Low on the back of a plush head, this part covers the charging board and brings its controls out to the fur. Datum: the core's back face, at the port's centre, seen from behind; heights go outward.

The board is 42.6 × 15.6 mm with round ends. It rests on two posts at x = ±18.5, with its outer face at 7.7 mm, and must be clamped there by two 2 × 8 mm tapping screws with 3.8 mm heads. The USB socket (8.94 × 3.16 mm) is at x = -3.2 and ends at 17 mm. A key cap of 5.6 mm is at x = 7, with a flange of 7.6 mm behind the plate, and a 2 mm light pipe is at x = -9.9.

Plush 0.35 mm thick is glued round the port. A trim ring 1.5 mm thick covers its cut edge and ends flush with the socket. The fur's backing lies at about 19 mm. Moulds open straight; 50,000 a year.

The cover has three jobs at three heights, so it is a stepped box, injection moulded in black ABS with a 1.4 mm wall and draft on each step.

- **Base:** 47 × 20 mm, up to a shoulder at 10.7 mm. It clears the board by 0.6 mm and takes the two screws.
- **Ledge:** about 32 × 17 mm at 15.25 mm, a band 2.5 mm wide with a rounded edge, for the glued cloth. The trim ring pinches the cloth by 0.1 mm.
- **Plate:** 27 × 12 mm at 17 mm, flush with the socket, so a plug goes fully home.

Spacers round the screws reach down to the board. The rim stops 0.2 mm short of the core, so that the screws clamp the board and not the rim.

The socket's opening has 0.15 mm of play on each side. The key's hole is 6.3 mm, smaller than the flange behind it, and the light pipe's is 2.2 mm.

CAD program (OpenSCAD, mm):

```openscad
/*
Port cover. Built as seen from behind, with z = 0 at the core's back face.

The constants for heights count from the head's middle, 18 mm further in; USB_X, KEY_X and LIGHT_X are as seen from the face, so the code turns their signs.
*/

$fn = 96;

CLOTH = 0.35;  // the plush's knitted backing
PINCH = 0.1;
CORE_BACK = 18;
ROOT_R = 0.3;
EDGE_R = 0.4;
DRAFT = 1.5;
CLEAR = 2.3;
BOSS_D = 4.2;
PORT_W = 47;
PORT_H = 20;
PORT_WALL = 1.4;
PORT_SHOULDER = 28.7;
PORT_GAP = 0.2;  // the cover's rim stands off the shell, so that its screws clamp the board
PLATE_W = 27;
PLATE_H = 12;
PLATE_Z = 35;
BEZEL_LAP = 2.6;  // the bezel clamps the cloth on a ledge round the plate
BEZEL_T = 1.5;
PORT_SCREW_X = 18.5;
USB_X = 3.2;  // USB Type-C receptacle, mouth 8.34 x 2.56
USB_W = 8.94;
USB_H = 3.16;
USB_L = 9.3;
KEY_X = -7;
KEY_D = 5.6;
KEY_PLAY = 0.35;
LIGHT_X = 9.9;
LIGHT_D = 2;
PORT_BOARD_Z = USB_L - PLATE_Z;
LEDGE_Z = PLATE_Z - BEZEL_T - CLOTH + PINCH;
BEZEL_W = PLATE_W + 2 * BEZEL_LAP;
BEZEL_H = PLATE_H + 2 * BEZEL_LAP;
eps = 0.01;

function arc(x, y, r, from, to, n = 10) =
    [for (i = [0:n]) let (a = from + (to - from) * i / n) [x + r * cos(a), y + r * sin(a)]];

module holes(places, d, start, length) {
    for (p = places)
        translate([p[0], p[1], start])
            cylinder(d = d, h = length);
}

// Carries a half profile round a slot whose end centres are reach apart.
module round_slot(reach) {
    for (side = [-1, 1])
        translate([side * reach / 2, 0, 0])
            rotate_extrude()
                children();
    for (side = [0, 1])
        mirror([0, side, 0])
            rotate([90, 0, 90])
                linear_extrude(height = reach, center = true)
                    children();
}

// Half of a drafted step, with a rounded top edge and, where root > 0, a fillet at its foot.
module step_profile(r, height, root) {
    lean = tan(DRAFT);
    edge_x = r - (height - EDGE_R) * lean - EDGE_R / cos(DRAFT);
    root_x = r - root * lean + root / cos(DRAFT);
    polygon(concat(
        [[0, -eps], [root_x, -eps]],
        root > 0 ? arc(root_x, root, root, 270, 180 + DRAFT) : [[r, 0]],
        arc(edge_x, height - EDGE_R, EDGE_R, DRAFT, 90),
        [[0, height]]
    ));
}

// The port block from the rear shell outward, in three steps: to the screws' shoulder, the cloth's ledge and the plate. Inset 0 is its outside, PORT_WALL its room.
module port_body(inset) {
    steps = [
        [PORT_W, PORT_H, CORE_BACK + inset, PORT_SHOULDER, 0],
        [BEZEL_W, BEZEL_H, PORT_SHOULDER, LEDGE_Z, ROOT_R],
        [PLATE_W, PLATE_H, LEDGE_Z, PLATE_Z, 0]
    ];
    for (s = steps)
        translate([0, 0, s[2] - CORE_BACK - inset])
            round_slot(s[0] - s[1])
                step_profile(s[1] / 2 - inset, s[3] - s[2], s[4]);
}

board = -PORT_BOARD_Z - CORE_BACK;
plate = PLATE_Z - CORE_BACK;
screws = [[-PORT_SCREW_X, 0], [PORT_SCREW_X, 0]];

difference() {
    union() {
        difference() {
            port_body(0);
            port_body(PORT_WALL);
            translate([-PORT_W, -PORT_H, PORT_GAP - 2])
                cube([2 * PORT_W, 2 * PORT_H, 2]);
        }
        holes(screws, BOSS_D + 0.2, board, PORT_SHOULDER + PORT_BOARD_Z - 1);
    }
    holes(screws, CLEAR, 0, plate);
    translate([0, 0, plate - PORT_WALL - eps])
        linear_extrude(height = PORT_WALL + 2 * eps) {
            translate([-USB_X, 0])
                offset(r = 1.4)
                    square([USB_W + 0.3 - 2 * 1.4, USB_H + 0.3 - 2 * 1.4], center = true);
            translate([-KEY_X, 0])
                circle(KEY_D / 2 + KEY_PLAY);
            translate([-LIGHT_X, 0])
                circle(LIGHT_D / 2 + 0.1);
        }
}
```
